- Carries one of three small wheels that press a robot's track on the glass, 1,800 a year in all.
- Measured outward from the robot's wall, which is 4.76 mm thick with a 6.6 mm hole; the screw comes from inside.
- Wheel bearings, 10 x 26 x 8, sit at 11 to 19 and 91 to 99. A 2 mm shim follows, and the wheel needs 0.5 mm of end play.
- A flat bar outside the track ties the three axles' ends together. It is screwed on with M5 and bears on nothing else.
- Load: at a module's edge one wheel may take half the robot's weight, 270 N at 55.
- Constant water and grit, no maintenance.

The tie bar shares load among the axles but isn't held by the body, so I size each axle as if it stood alone on the wall.

The bearings fix a 10 mm seat. At its root the M6 thread leaves W = 85 mm3, and 270 x 44 / 85 gives about 140 MPa. With the load shared by the two bearings, the end sags by some 0.3 mm; aluminium would sag nearly three times as far. Stainless 303 also stands the water without a coating on the bearing seats, and turns well.

The foot is 18.5 mm across and 8 mm long. Against 270 x 55 = 14.9 N m it needs 14,850 / 8.75 = 1.7 kN of clamping, counted to the chamfer's edge, which one M6 screw gives. A 14 mm shoulder up to 11 mm touches only the inner ring of the first bearing.

The axle is 101.5 mm long: 99 to the last bearing, 2 of shim and 0.5 of play. Bar and screw can be tightened fully without pinching the wheel. The outer end is tapped M5, 9 mm deep.

The model, in CadQuery:

```python
"""Road axle."""

import cadquery as cq

EDGE = 0.5  # lead-in chamfer of turned pieces
PITCH = {5: 0.8, 6: 1}
B6000 = (10, 26, 8)
TUB_X = 162
TRACK_X = 217
TRACK_W = 80
WHEEL_W = TRACK_W + 2
WHEEL_IN, WHEEL_OUT = TRACK_X - WHEEL_W / 2, TRACK_X + WHEEL_W / 2
ROAD_RIM = 3
ROAD_IN, ROAD_OUT = WHEEL_IN - ROAD_RIM, WHEEL_OUT + ROAD_RIM
SHIM_T = 2
CARRIER_X = ROAD_OUT + SHIM_T + 0.5

COLLAR = 8
SHOULDER = ROAD_IN - TUB_X
LENGTH = CARRIER_X - TUB_X


def tapped(size, depth):
    """A tapped hole with its drill point, from the origin up along z."""
    r = round(size - PITCH[size], 1) / 2
    drilled = depth + 3 * PITCH[size]
    return (
        cq.Workplane("XZ")
        .polyline([
            (0, 0),
            (size / 2, 0),
            (size / 2, depth),
            (r, depth),
            (r, drilled),
            (0, drilled + 0.6 * r),
        ])
        .close()
        .revolve(360, (0, 0), (0, 1))
    )


axle = (
    cq.Workplane("XY")
    .circle(18.5 / 2)
    .extrude(COLLAR)
    .edges("%CIRCLE")
    .chamfer(EDGE)
    .faces(">Z")
    .workplane()
    .circle(14 / 2)
    .extrude(SHOULDER - COLLAR)
    .faces(">Z")
    .edges()
    .chamfer(EDGE)
    .faces(">Z")
    .workplane()
    .circle((B6000[0] - 0.01) / 2)
    .extrude(LENGTH - SHOULDER)
    .faces(">Z")
    .edges()
    .chamfer(EDGE)
)

axle = axle.cut(tapped(6, 12))
axle = axle.cut(tapped(5, 9).rotate((0, 0, 0), (1, 0, 0), 180).translate((0, 0, LENGTH)))

result = axle
```
